The short-circuit magnet of a breaker needs a guide for its plunger that also insulates the coil. The steel yoke has two legs. Datum is the outer face of the lower leg, heights upwards.

- Lower leg: 1 mm thick, hole 8.3 mm.
- Upper leg: inner face at 18.8 mm. Its hole belongs to the core.
- Coil: already welded in place between the legs, 8.4 mm inside.
- Plunger: 6 mm in diameter, 12.2 mm long, of which the top 3 mm is a cone, resting at height 0 and rising 3 mm.
- Core: 6.49 mm in diameter, pressed in from above until its end is at 12.2 mm; a hollow cone in that end, 3 mm deep, takes the plunger's cone. The guide should grip the core.
- Below the datum there is 0.85 mm to the case, which can hold the part in.

The coil gets warm in service and very hot for an instant in a fault.

As the coil is already welded in, the part must go in from below, through the yoke's hole and the coil. That allows a flange at one end only. The rest is a straight tube, 8.2 mm outside, which passes both with little play.

The flange is 9.4 mm across and 0.8 mm thick. It stops against the lower leg, and the case shuts it in with 0.05 mm to spare. The same 0.8 mm closes the bottom, where the plunger rests; it has a 2 mm hole in the middle.

The bore is 6.14 mm at the bottom, where the plunger has 0.07 mm all round. It widens evenly to 6.45 mm at 12.2 mm, which helps it off the mould's core; there the play would be 0.225 mm. The wall thins from 1.03 to 0.875 mm on the way. From 12.2 mm up the mouth is straight, and grips the core with 0.04 mm interference. The tube ends 0.05 mm below the upper leg.

Injection moulded glass-filled PBT keeps its size when warm and does not swell with moisture as nylon does, which matters for a sliding fit.

The model, in FreeCAD:

```python
"""Bobbin. Pushed through yoke and coil once these are welded; the core is pressed into its straight mouth, 0.04 tight.
Z = 0 is the flange's underside, 0.8 below the outer face of the yoke's lower leg."""

import FreeCAD as App
import Part
from FreeCAD import Vector

yoke_t = 1
bobbin_d, bobbin_l, flange_r, flange_t = 8.2, 19.6, 4.7, 0.8
core_d = 6.4
core_l = 7.6
plunger_d = 6


def turned(*profile):
    points = [Vector(x, 0, z) for x, z in profile]
    face = Part.Face(Part.makePolygon(points + points[:1]))
    return face.revolve(Vector(0, 0, 0), Vector(0, 0, 1), 360)


bore, mouth, r, end = plunger_d / 2 + 0.07, core_d / 2 + 0.025, bobbin_d / 2, bobbin_l - 0.05

result = turned((1, 0), (flange_r, 0), (flange_r, flange_t), (r, flange_t), (r, end),
                (mouth, end), (mouth, bobbin_l + yoke_t - core_l), (bore, flange_t), (1, flange_t))
Part.show(result)
```
